The tray is the frame of a 1U server's front bay. A slim drive runs under it and two sockets sit on it, earthed through it. Datum: x from the centreline, y = 0 at the side rails' front ends, z = 0 on the cage below. Millimetres.

- Drive: 128 x 9.5, on runners at z = 1.2, rear end at y = -117.6. Its lock screw passes through the tray at x -12, y -124.2.
- Rail sills: top z = 2.11, x ±66.5 to ±77; pegs 3 across, 0.4 high, at x ±71, y -20 and -45; access holes 6.5 across at x ±71, y -66. The tray's feet are laser-welded to the sills from below.
- Sockets: x -34 and 38.8, z 16.9, undersides z 12.8, noses 13.1 and 19.4 wide. They seat on y = -3 with M2.5 screws from behind, 28 and 26 apart. Pushes: 35 and 45 N rearward.
- Bezel screw: M2, x 0, z 16.2, seat y 1.59.
- Blank's barbs: catch at x ±64.5, y -10, z 5.4 to 9.4.
- Lead holder: M3 threads, x -32 and 0, z 3.4, y -131.
- 30,000 a year.

One piece of sheet can do all of this if everything folds from a deck between drive and sockets. I use 0.91 mm galvanised steel from a progressive die, which 30,000 a year pays for.

The deck's top is at 12.7, just under the sockets. Its sides fold down as guides 129 apart, half a millimetre clear of the drive each side, then outward as feet on the sills. Holes of 3.2 mm take the pegs, and windows in the guides catch the barbs.

Four lugs fold up at the front. The worst takes 22.5 N, 4.66 mm above the deck's middle: 105 N mm on a root 12.5 x 0.91, or 61 MPa, under half of soft steel's yield. A sunk panel, 0.6 deep, stiffens the deck and still leaves 10 mm above the runners.

At the rear, two straps step down to a flange for the lead holder. All threads are in extruded collars, so no nuts are needed.

CAD program (CadQuery, mm):

```python
"""Tray."""

from math import cos, radians, sin, tan
import cadquery as cq

T = 0.91  # galvanised sheet
R = T  # inside radius of every bend
CORNER = 1.5
LAP = 3  # a flange's section begins this far inside its parent face
HALF_WIDTH = 79
BASE = 1.2
RAIL_REAR = -78
ACCESS_AT, ACCESS_D = (71, -66), 6.5
PEG_X = 71
PEG_Y = (-20, -45)
PEG_D = 3
FASCIA_Y = 2.5
TUNNEL = 129  # SFF-8552 slim drive, 128 x 9.5 x 126.1: it has 10 between the runners and the sunk panel, and 127.6 from the straps to the bezel's face at y = 8.5
DECK, DECK_FRONT, DECK_REAR, FOOT_X = 12.7, -4.6, -114, 77
LEFT_REAR, LEFT_BEVEL, STEP_X = -92, 16.5, 17
PANEL_AT, PANEL, PANEL_R, PANEL_DEPTH = (4.8, -62.7), (89, 46), 2, 0.6
WINDOW_Y, WINDOW_LENGTH, WINDOWS = -21.8, 11.5, ((-49.3, 11.5), (-20.3, 7), (49.3, 11.5))  # x, width
REAR_LIP_X, REAR_LIP_ANGLE, REAR_LIP_LENGTH = (18, 59), 22, 2
BRACKET_X, BRACKET_HALF, BRACKET_TOP, BRACKET_REAR, STRAP_Y = -16, 20.5, 8.5, -131, -120
STRAPS, RELIEF = (18, 9), 0.4  # widths, left and right
STRAP_TIE = 1  # the lower bend runs on under the window between the straps
SATA_PITCH, SATA_Z = 32, 3.4  # M3 collars for the holder of the drive's slimline SATA lead
BRACKET_HOLE_AT, BRACKET_HOLE_D = (-12, -124.2), 4.2  # the lock screw passes it into the tapped bracket that comes on the drive; set back from the bend
CHEEK_Y, CHEEK_BOTTOM, FLARE_Z, FLARE_ANGLE, FLARE_LENGTH = (-128.8, -122.8), 0.8, (2.4, 6), 35, 2.8
CATCH_Y, CATCH_Z, CATCH = -10, 7.4, (6.5, 5)  # windows in the guides for the blank's barbs
LUG_ROOT, SHOULDER_TOP = 12.5, 18  # each lug widens outward, under the side rails' top flanges, whose undersides are at z = 20.49
BACKING, BACKING_TOP = 20, 18.7  # tab behind the left rail's front flange; the bezel's screw at x = 0 draws both together
COLLAR_H = {2: 0.7, 2.5: 0.9, 3: 1}
USB = dict(x=-34, screws=28, lug=(9.8, 17.2), lug_top=19.6)  # USB 2.0 type A receptacle
VIDEO = dict(x=38.8, screws=26, lug=(10, 16.5), lug_top=20.8)  # DisplayPort receptacle
PORTS = (USB, VIDEO)
PORT_Y = -3
BODY_HEIGHT = 8.2
PORT_Z = DECK + 0.1 + BODY_HEIGHT / 2  # the bodies hang just clear of the deck
SCREW = 2.5
PLAY = 0.2
BOSS_Z = 16.2
BEZEL_SCREW = 2
DECK_MID = DECK - T / 2
GUIDE_X = TUNNEL / 2 + T / 2


def across(y):
    """The plane across y that looks to the rear."""
    return cq.Plane.named("XZ", (0, y, 0))


def facing(y):
    """The plane across y that looks to the front: its x runs the other way."""
    return cq.Plane(origin=(0, y, 0), xDir=(-1, 0, 0), normal=(0, 1, 0))


def lengthwise(x):
    return cq.Plane.named("YZ", (x, 0, 0))


def flange(plane, line, width, corner=0.0, t=T, r=R):
    """Sheet bent along its middle line on plane; the corners of its free end are rounded."""
    points = [cq.Vector(*p) for p in line]
    stations = [(points[0], (points[1] - points[0]).normalized())]
    for at, knee, after in zip(points, points[1:], points[2:]):
        way, on = (knee - at).normalized(), (after - knee).normalized()
        back = (r + t / 2) * tan(way.getAngle(on) / 2)
        stations += [(knee - way * back, way), (knee + on * back, on)]
    stations.append((points[-1], (points[-1] - points[-2]).normalized()))
    left, right = [
        [(p.x - h * way.y, p.y + h * way.x) for p, way in stations] for h in (t / 2, -t / 2)
    ]

    section = cq.Workplane(plane).moveTo(*right[0])
    for side in (left, right[::-1]):
        section = section.lineTo(*side[0])
        for start, end in zip(side[1:-1:2], side[2:-1:2]):
            section = section.lineTo(*start).tangentArcPoint(end, relative=False)
        section = section.lineTo(*side[-1])
    part = section.close().extrude(width)
    if corner:
        first, second = [
            cq.selectors.NearestToPointSelector(plane.toWorldCoords((*line[-1], w)).toTuple())
            for w in (0, width)
        ]
        part = part.edges(first + second).fillet(corner)
    return part


def lip(x0, x1, y, z, angle, length):
    """An edge turned down behind y, so that cables slide over it."""
    knee = y - (R + T / 2) * tan(radians(angle / 2))
    line = [(y + LAP, z), (knee, z), (knee - length * cos(radians(angle)), z - length * sin(radians(angle)))]
    return flange(lengthwise(x0), line, x1 - x0, 1)


def upstand(x, width, y, top):
    """A tab that is bent up from the deck's front edge."""
    return flange(lengthwise(x), [(DECK_FRONT - LAP, DECK_MID), (y, DECK_MID), (y, top)], width, CORNER)


def tap_collars(body, plane, spots, thread):
    """Extruded, tapped holes; plane is the face from which they are pushed through."""
    depth = T + COLLAR_H[thread]
    collars = cq.Workplane(plane).pushPoints(spots).circle((thread + T) / 2).extrude(-depth)
    return (
        body.union(collars)
        .copyWorkplane(cq.Workplane(plane))
        .pushPoints(spots)
        .cskHole(thread, thread + 0.6, 90, depth)
    )


def screw_xs(port):
    return [port["x"] + side * port["screws"] / 2 for side in (-1, 1)]


edge, left = GUIDE_X - T / 2 - R, BRACKET_X - BRACKET_HALF
strap_root, step_mid, foot_mid = STRAP_Y + T + R, BRACKET_TOP - T / 2, BASE + 1.5 * T
step_front, step_rear = STRAP_Y - R, BRACKET_REAR + T + R

# x, y and, where the corner is rounded, its radius
corners = [
    (-edge, DECK_FRONT), (-edge, LEFT_REAR, 3), (left - LEFT_BEVEL, LEFT_REAR, 3), (left, LEFT_REAR - LEFT_BEVEL, 3),
    (left, strap_root), (STEP_X, strap_root, 1), (STEP_X, DECK_REAR), (edge, DECK_REAR, 3), (edge, DECK_FRONT),
]
tray = cq.Workplane("XY", origin=(0, 0, DECK - T)).polyline([c[:2] for c in corners]).close().extrude(T)
for x, y, radius in (c for c in corners if len(c) == 3):
    tray = tray.edges(cq.selectors.NearestToPointSelector((x, y, DECK_MID))).fillet(radius)
for x, width in WINDOWS:
    window = cq.Workplane("XY").box(width, WINDOW_LENGTH, 2 * T).edges("|Z").fillet(0.5)
    tray = tray.cut(window.translate((x, WINDOW_Y, DECK_MID)))

# sunk panel with walls at 45 degrees
panel = (
    cq.Workplane("XY")
    .box(*PANEL, PANEL_DEPTH + T, centered=(True, True, False))
    .edges("|Z").fillet(PANEL_R)
    .faces("<Z").edges().chamfer(PANEL_DEPTH)
    .translate((*PANEL_AT, DECK - PANEL_DEPTH))
)
tray = tray.union(panel.translate((0, 0, -T))).cut(panel)
tray = tray.union(lip(*REAR_LIP_X, DECK_REAR, DECK_MID, REAR_LIP_ANGLE, REAR_LIP_LENGTH))

# Drive guides and feet
for side in (-1, 1):
    line = [(side * (edge - LAP), DECK_MID), (side * GUIDE_X, DECK_MID), (side * GUIDE_X, foot_mid), (side * FOOT_X, foot_mid)]
    tray = tray.union(flange(across(DECK_FRONT), line, DECK_FRONT - RAIL_REAR, CORNER))
    access = cq.Workplane("XY").center(side * ACCESS_AT[0], ACCESS_AT[1]).circle(ACCESS_D / 2).extrude(DECK)
    pegs = cq.Workplane("XY").pushPoints([(side * PEG_X, y) for y in PEG_Y]).circle((PEG_D + PLAY) / 2).extrude(DECK)
    tray = tray.cut(access).cut(pegs)
catches = cq.Workplane("XY").box(2 * HALF_WIDTH, *CATCH).edges("|X").fillet(0.4)
tray = tray.cut(catches.translate((0, CATCH_Y - CATCH[0] / 2, CATCH_Z)))

# Lugs for the sockets, and the tab that backs the bezel between them
for port in PORTS:
    inner, outer = port["lug"]
    for width, top in ((LUG_ROOT, SHOULDER_TOP), (outer - inner, port["lug_top"])):
        for x in (port["x"] - inner - width, port["x"] + inner):
            tray = tray.union(upstand(x, width, PORT_Y + T / 2, top))
    tray = tap_collars(tray, across(PORT_Y), [(x, PORT_Z) for x in screw_xs(port)], SCREW)
tray = tray.union(upstand(-BACKING / 2, BACKING, FASCIA_Y - 1.5 * T, BACKING_TOP))
tray = tap_collars(tray, facing(FASCIA_Y - T), [(0, BOSS_Z)], BEZEL_SCREW)

# Rear bracket: two straps, a step, a flange and two cheeks
line = [(strap_root + LAP, DECK_MID), (STRAP_Y + T / 2, DECK_MID), (STRAP_Y + T / 2, step_mid), (step_front - LAP, step_mid)]
tray = tray.union(flange(lengthwise(left), line, 2 * BRACKET_HALF))
gap = (
    cq.Workplane("XY")
    .box(2 * BRACKET_HALF - sum(STRAPS), LAP, DECK, centered=False)
    .translate((left + STRAPS[0], strap_root + RELIEF - LAP, BRACKET_TOP + R + STRAP_TIE))
)
step = (
    cq.Workplane("XY")
    .box(2 * BRACKET_HALF, step_front - step_rear, T)
    .translate((BRACKET_X, (step_front + step_rear) / 2, step_mid))
)
tray = tray.cut(gap).union(step)
line = [(step_rear + LAP, step_mid), (BRACKET_REAR + T / 2, step_mid), (BRACKET_REAR + T / 2, 0)]
tray = tray.union(flange(lengthwise(left), line, 2 * BRACKET_HALF, CORNER))
tray = tray.cut(cq.Workplane("XY").center(*BRACKET_HOLE_AT).circle(BRACKET_HOLE_D / 2).extrude(DECK))
tray = tap_collars(tray, across(BRACKET_REAR), [(BRACKET_X + side * SATA_PITCH / 2, SATA_Z) for side in (-1, 1)], 3)
for side in (-1, 1):
    x, knee = BRACKET_X + side * (BRACKET_HALF + R + T / 2), CHEEK_Y[1] + 1
    line = [(x - side * LAP, step_mid), (x, step_mid), (x, CHEEK_BOTTOM)]
    tray = tray.union(flange(across(CHEEK_Y[1]), line, CHEEK_Y[1] - CHEEK_Y[0], 1))
    tip = (x + side * FLARE_LENGTH * sin(radians(FLARE_ANGLE)), knee + FLARE_LENGTH * cos(radians(FLARE_ANGLE)))
    flare = flange(cq.Plane.named("XY", (0, 0, FLARE_Z[0])), [(x, knee - LAP), (x, knee), tip], FLARE_Z[1] - FLARE_Z[0], 1)
    tray = tray.union(flare)

result = tray
```
